A roll of labels, 30 mm wide and weighing 0.55 kg, sits on a plastic hub with a horizontal axis. The hub has a fixed flange behind the roll. This part holds the roll's open side, so that it cannot creep outwards while it turns, and comes off for every new roll. The hub is 75.7 mm in diameter and stands 8.5 mm out of the roll. Beyond its end the way is free for the part to be slid off. The roll's core is 76 mm inside. Sideways forces are no more than the roll's own weight. It works indoors in a clean cabinet, and one is needed for each of 120 machines a year.

A plain ring is enough. It is laser-cut from 8 mm 6061 plate, which uses the hub's free 8.5 mm and stays just inside its end. The bore is 76.2 mm, half a millimetre over the hub, so it slides on by hand and needs no turning after the laser.

The outside is 94 mm, so the ring covers 9 mm of core and labels beyond the core's bore. One M4 set screw goes in from the rim and presses on the hub. The 8 mm thickness leaves 2 mm of metal on each side of that thread, and the ring's 8.9 mm width gives it length. It only has to resist about 5 N. The drawback is a hexagon key at every roll change. The ring is anodised.

The part in FreeCAD (millimetres):

```python
"""Roll keeper."""

import FreeCAD as App
import Part
from FreeCAD import Vector

CORE_D = 76
KEEPER_L = 8


def make_roll_keeper():
    """Slides on the supply hub, against the roll"""
    keeper = Part.makeCylinder(47, KEEPER_L)
    keeper = keeper.cut(Part.makeCylinder(CORE_D / 2 + 0.1, KEEPER_L + 2, Vector(0, 0, -1)))
    hole = Part.makeCylinder(4 / 2, 11, Vector(48, 0, KEEPER_L / 2), Vector(-1, 0, 0))
    return keeper.cut(hole)


result = make_roll_keeper()
Part.show(result)
```
